- One of two blades of a folding drone propeller, clockwise from above.
- Datum: hinge axis at the root's mid-height; y along the blade, leading edge toward +x, z up.
- The hinge lies 34.5 mm from the rotor's axis. The swept radius may reach 425 mm.
- A brass bush, 7 mm bore, 10 mm outside, 8 mm long, is fixed in its root and turns on the hinge's sleeve, between washers 8 mm apart.
- Folded, it must stop against a flat hub face 15.5 mm from the hinge: 4 degrees past square with its trailing side to the hub, 2.5 with its leading side.
- At 3,650 rpm it lifts 45 N, takes 1.8 N m and pulls about 1.65 kN on the hinge.
- A motor bell lies 16 mm below the datum, out to 44 mm from the rotor's axis.
- Rain and damp. The moulder runs no carbon-filled plastics.
- 1,600 a year.

At 1,600 a year a mould pays, and hand lay-up would not. PA6 with 30% glass is the stiff grade open to this moulder; it is moulded round the bush.

**Aerofoil.** It reaches 350 mm from the hinge. The chord peaks at about 60 mm near the root. The angle falls from 14 degrees there to 8 degrees at 258 mm, where the pitch is about 270 mm. Sections are 5 mm thick inboard and 1.5 mm at the upturned tip, because damp nylon is soft and a thin blade would flutter.

**Eye.** An unbroken ring, 20.8 mm wide, surrounds the bush. Beside it stand 5.5 and 5.3 mm of nylon, 8 mm high: 1,650 / (10.8 × 8) = 19 MPa on average. The peak at the bush is higher and needs a spin test.

**Stops.** A shoulder on each side meets the hub's face, each shaped for its own angle.

**Cores.** Hollows from below, 4.8 mm deep, leave 3.2 mm above them near the eye and about 1.6 mm at their outer end, and keep the thick root from sinking as it cools.

The model, in CadQuery:

```python
"""Blade."""

import math
import cadquery as cq

BLOCK_H = 9.5
PIVOT_D = 7
DISC_SPRING_H = 0.5
THRUST_WASHER, FRICTION_WASHER = (7, 13, 0.5), (7.2, 14, 0.5)  # under and over the root
ROOT_T = BLOCK_H - DISC_SPRING_H - THRUST_WASHER[2] - FRICTION_WASHER[2]
BLADE_BUSH = (PIVOT_D, 10, ROOT_T)  # knurled, and moulded into the root
BLADE_SHANK = [(-8, -7.5, 0, 7.5, 0, 3.6, 0), (1, -10, -0.3, 12.6, 0.3, 4, 0.1), (10, -12.4, -1.2, 14.8, 0.8, 4.4, 0.3), (20, -14.3, -2.7, 16.3, 1.6, 4.6, 0.6), (30, -16.3, -4.5, 17.5, 2.4, 4.8, 1),
               (39, -18.6, -6.2, 18.6, 3.1, 5, 1.3), (47, -22, -7.6, 19.6, 3.7, 5, 1.6), (55, -29, -9.1, 20.7, 4.3, 5, 2), (62, -38, -10.3, 21.6, 4.8, 5, 2.4)]
BLADE_SPAN = [BLADE_SHANK[-1], (92, -36.8, -10, 22.2, 5.2, 5, 2.5), (122, -34.3, -8.8, 22.8, 5.5, 4.9, 2.5), (155, -31.3, -6.7, 23.3, 5.9, 4.7, 2.4), (190, -28.1, -4.3, 23.9, 6.3, 4.3, 2.2), (225, -24.8, -1.9, 24.4, 6.7, 3.8, 2),
              (258, -21.6, 0.4, 24.9, 7.2, 3.3, 1.8), (288, -18.5, 3, 25.2, 8.5, 2.7, 1.6), (313, -15.4, 6.6, 24.8, 11, 2.2, 1.4), (335, -12.3, 11.8, 23.8, 15, 1.8, 1.2)]
BLADE_TIP = [BLADE_SPAN[-1], (347, -10.3, 15.6, 17, 17.3, 1.6, 0.8)]
BLADE_END = [BLADE_TIP[-1], (350, 1, 17.5, 15, 18, 1.5, 0.3)]
BLADE_PANELS = (BLADE_SHANK, BLADE_SPAN, BLADE_TIP, BLADE_END)
AEROFOIL = [(0.008, 0.28), (0.03, 0.52), (0.08, 0.79), (0.15, 0.95), (0.25, 1), (0.45, 0.8), (0.7, 0.36), (1, 0)]  # share of the chord and of the thickness
TRAILING_EDGE = 0.8
ROOT_W, ROOT_HEEL, DRAFT = 17, 10.5, 1
ROOT_FLAT, ROOT_L, ROOT_END_T, ROOT_END_X = 18, 44, 1.6, -2  # the root fades into the aerofoil, and its trailing flank slants in until it lies under the skin
EYE = ((-7, -ROOT_HEEL), (7, -ROOT_HEEL), (10.3, -7), (10.3, 1), (15.2, 5), (15, 11.5), (ROOT_W / 2, 15), (ROOT_W / 2, ROOT_L), (ROOT_END_X, ROOT_L), (-13.5, 14.5), (-15, 9), (-10.5, 2), (-10.5, -7))
EYE_R = 1.5
ROOT_CORES, ROOT_CORE_DEPTH = ((3.5, 19.5, 24, 4, 90), (7, -7, 3.6, 1.4, 45)), 4.8
SHOULDER_CORES = ((9.5, 7.8, 9, 3, 90), (-9.5, 11, 12, 3, 90))  # one to suit each shoulder


def camber_point(row, share):
    """The middle of a blade's section, from the leading edge (0) to the trailing edge (1)."""
    y, x1, z1, x0, z0, _, camber = row
    return cq.Vector(x0 + (x1 - x0) * share, y, z0 + (z1 - z0) * share + 4 * camber * share * (1 - share))


def aerofoil(row):
    half = lambda form: cq.Vector(0, 0, (TRAILING_EDGE + (row[5] - TRAILING_EDGE) * form) / 2)
    back = [camber_point(row, share) + half(form) for share, form in AEROFOIL]
    face = [camber_point(row, share) - half(form) for share, form in AEROFOIL]
    steps = [math.sqrt(share) for share, _ in AEROFOIL]
    skin = cq.Edge.makeSpline([*back[::-1], camber_point(row, 0), *face], parameters=[*(1 - s for s in steps[::-1]), 1, *(1 + s for s in steps)])
    return cq.Wire.assembleEdges([skin, cq.Edge.makeLine(face[-1], back[-1])])


def root_cores():
    """The hollows under a blade's root, which keep its wall even."""
    mirrored = [(-x, y, length, width, -angle) for x, y, length, width, angle in ROOT_CORES]
    cores = cq.Workplane("XY", origin=(0, 0, ROOT_T / 2 - ROOT_CORE_DEPTH))
    for x, y, length, width, angle in (*ROOT_CORES, *mirrored, *SHOULDER_CORES):
        cores = cores.pushPoints([(x, y)]).slot2D(length, width, angle)
    # drawn upside down, then turned over to open downwards
    return cores.extrude(ROOT_T, taper=-DRAFT).mirror("XY")


def make_blade():
    root = cq.Sketch().polygon([*EYE, EYE[0]]).vertices().fillet(EYE_R)
    blade = cq.Workplane("XY").placeSketch(root).extrude(ROOT_T / 2, taper=DRAFT).mirror("XY", union=True)
    fade = (
        cq.Workplane("YZ")
        .polyline([(ROOT_FLAT, ROOT_T / 2), (ROOT_L + 1, ROOT_END_T / 2), (ROOT_L + 1, ROOT_T)])
        .close()
        .extrude(ROOT_W, both=True)
    )
    blade = blade.cut(fade).cut(fade.mirror("XY"))
    for rows in BLADE_PANELS:
        blade = blade.union(cq.Workplane(obj=cq.Solid.makeLoft([aerofoil(row) for row in rows])))
    return blade.cut(root_cores()).cut(cq.Workplane("XY").cylinder(ROOT_T, BLADE_BUSH[1] / 2))


result = make_blade()
```
